Three equal direct-drive motors aim a drone's camera, and each turns on one of these shafts. The camera's harness, a loose bundle 2 thick, must pass through all three unbroken. Datum: the motor's back face, counted toward its front.

- Bearings: both 5 bore, at 4 to 8 and at 11 to 16. The front one goes on first. The shaft must not creep forward out of them.
- Motor bell: bore 6.5, from 18.5 to 22, to be held by a press fit.
- The next link is centred on the shaft's front end, in a hole of 8 with 1.7 of depth free beyond the bell.
- Sensor magnet: a ring of 5.04 bore, at 1.8 to 3. A circuit board ends at 1.2.
- Worst bending: about 2.7 N m at the front bearing, in a hard landing.
- 300 a year.

A bundle of 2 sets the bore at 2.6, and the bearings set the outside at 5. What is left must carry the landing: 2,700 N mm / 11.4 mm3 = 237 MPa. That asks for cold-drawn bar, so I take 303 stainless in that state. It also keeps rust off the bearing seats.

The blank is drilled through first and then turned on the tailstock, so all seats run true to the bore and to each other. A shoulder of 6.2 at 16 stops against the front bearing's inner ring. Behind the rear bearing a groove of 4 takes a clip. It leaves only 0.7 of wall, but lies outside the bearings, where the shaft isn't bent.

The bell's seat is 6.53, which gives 0.03 of press. A head of 7.96, 1.5 high, stands beyond the bell: it backs the press fit and centres the next link.

The model, in CadQuery:

```python
"""Gimbal shaft."""

import cadquery as cq

PAN_L = 22
PAN_SHAFT = [(4.4, 1.5), (5, 1.8), (5, 3.25), (4, 3.25), (4, 4), (5, 4), (5, 16), (6.2, 16), (6.2, 17.6), (6.53, 18.3), (6.53, PAN_L), (7.96, PAN_L), (7.96, 23.2), (7.4, 23.5)]
PAN_SHAFT_BORE = [(2.6, 1.5), (2.6, 23.5)]


def lathe_section(outer, bore):
    """Half the section of a turned shape, in the XZ plane."""
    points = [(d / 2, z) for d, z in outer + bore[::-1]]
    return cq.Workplane("XZ").polyline(points).close()


result = lathe_section(PAN_SHAFT, PAN_SHAFT_BORE).revolve(360, (0, 0, 0), (0, 1, 0))
```
